A drone's electronics sit on a flat metal plate, inside a thin plastic shell whose floor lies on that plate. Water from hosing must not creep between the two.

Measured from the hub's centre, x forward:

- The shell's floor has a window with sides at x = ±123 and y = ±104 mm. Its corners are cut at 45°, 131 mm from the centre, and rounded to 12 mm.
- The plate's edge runs at x = ±150 and y = ±119 mm, with corners cut at 145 mm. A notch at the tail begins at x = −141 mm.
- The screws leave a gap of 1 mm between plate and shell.
- Eight M3 screws cross the joint at (1, ±112), (19, ±112) and (±133, ±60) mm.
- The seal must stay put while the shell is lowered on.
- Quantity: 400 a year.

The joint is flat and its gap is fixed at 1 mm, so a flat foam ring does the work. I take 1.5 mm foam, which the screws squeeze by a third. It is self-adhesive and is stuck to the plate first. A steel-rule die cuts outline, window and holes from sheet, and such a die is cheap enough for 400 a year.

The inner edge follows the shell's window. The outer edge runs at 140 and 117 mm with its corners at 143 mm, which keeps it 2 mm inside the plate along the sides and corners and 1 mm inside the tail notch. That leaves a band 12 to 17 mm wide.

All eight screws pass through this band. Their holes are 3.2 mm, close round the thread, and at least 3.4 mm of foam remains outside each.

The part in build123d (millimetres):

```python
"""Floor seal."""

from math import sqrt
from build123d import *

SHELL_WINDOW, WINDOW_ROUND = (123, 104, 131), 12
FLOOR_SEAL, FLOOR_SEAL_ROUND, FLOOR_SEAL_THICK = (140, 117, 143), 6, 1.5  # foam between plate and shell, squeezed to 1
HOSE_TEE_X, TEE_SCREW_Y, TEE_SCREW_PITCH = 10, 112, 18
TEE_SCREWS = [(HOSE_TEE_X + k * TEE_SCREW_PITCH / 2, side * TEE_SCREW_Y) for side in (-1, 1) for k in (-1, 1)]
END_SCREWS = [(x, y) for x in (133, -133) for y in (-60, 60)]
SHELL_SCREWS = TEE_SCREWS + END_SCREWS
CUT = Mode.SUBTRACT


def outline(points, plane=Plane.XY, radius=0):
    """A closed run of straight lines, with rounded corners if a radius is given."""
    with BuildSketch(plane) as sketch:
        with BuildLine():
            Polyline(*points, close=True)
        make_face()
        if radius:
            fillet(sketch.vertices(), radius)
    return sketch.sketch


def octagon_corners(long, wide, corner):
    reach = corner * sqrt(2)
    half = [(long, long - reach), (long, reach - long), (reach - wide, wide), (wide - reach, wide)]
    return half + [(-x, -y) for x, y in half]


def octagon(long, wide, corner, z=0, radius=0):
    return outline(octagon_corners(long, wide, corner), Plane.XY.offset(z), radius)


with BuildPart() as part:
    with BuildSketch():
        add(octagon(*FLOOR_SEAL, radius=FLOOR_SEAL_ROUND))
        add(octagon(*SHELL_WINDOW, radius=WINDOW_ROUND), mode=CUT)
        with Locations(*SHELL_SCREWS):
            Circle(1.6, mode=CUT)
    extrude(amount=FLOOR_SEAL_THICK)

result = part.part
```
